A bought motor bracket has to be fixed to a slotted aluminium profile whose slots don't match its holes, and this piece joins the two. Measured back from the motor's face, the bracket's M6 screws stand at 50 and 82 mm, 27 mm either side of the centreline, and reach 8.5 mm below its base; the bracket is 100 mm long and 70 mm wide. The profile starts about 10 mm behind the motor's face, and its slots, with M6 nuts that slide, run 20 mm either side of the centreline. The drive screw lies 28 mm above the bracket's base and must lie 38 mm above the profile. It pushes or pulls with up to 790 N. Each router has three such drives, so 900 are needed a year.

The two heights leave 38 - 28 = 10 mm, so this is a flat plate 10 mm thick, milled from 6061-T6 and anodised. It is as wide as the bracket, 70 mm, and 82 mm long, starting at the profile's end.

It is screwed down first, with four M6 button heads into the slots. Their seats are 4.5 mm deep for heads 3.3 mm high, so the bracket sits flat on top. These screws stand 26 and 66 mm behind the motor's face, between and ahead of the bracket's, which leaves about 9 mm of metal between a seat and the nearest thread. The bracket's four M6 threads go right through the plate and hold the full 8.5 mm of screw.

The thrust tips the plate with 790 x 38 = 30 N m. Over the 40 mm between the rows of slot screws that is 750 N a pair.

The model, in OpenSCAD:

```openscad
// Mount spacer. x = 0 is its end at the profile's end, 10 behind the motor's face, and x runs toward the motor; z = 0 lies on the profile.

$fn = 96;

CLEARANCE = 6.6;    // M6
COUNTERBORE = 11;
SINK = 4.5;         // depth of a head's seat; M6 are button heads
CELL = 40;
SPACER = 10;
BLOCK_WIDTH = 70;
BLOCK_HOLES = 54;
MOUNT_OVERHANG = 10;
MOUNT_SCREWS = [82, 50];
MOUNT_SPACER = 82;
MOUNT_SPACER_SCREWS = [56, 16];
eps = 0.01;

MOUNT_POINTS = [for (x = MOUNT_SCREWS, j = [-1, 1]) [-x, j * BLOCK_HOLES / 2]];
MOUNT_SPACER_HOLES = [for (x = MOUNT_SPACER_SCREWS, j = [-1, 1]) [-x, j * CELL / 2]];

// Hole from the top face down to z = bottom
module drill(places, d, bottom) {
    for (p = places)
        translate([p.x, p.y, bottom])
            cylinder(d = d, h = SPACER - bottom + eps);
}

module counterbore(places) {
    drill(places, CLEARANCE, -eps);
    drill(places, COUNTERBORE, SPACER - SINK);
}

difference() {
    translate([-MOUNT_SPACER, -BLOCK_WIDTH / 2, 0])
        cube([MOUNT_SPACER, BLOCK_WIDTH, SPACER]);
    counterbore(MOUNT_SPACER_HOLES);
    translate([MOUNT_OVERHANG, 0, 0])
        drill(MOUNT_POINTS, 6, -eps);
}
```
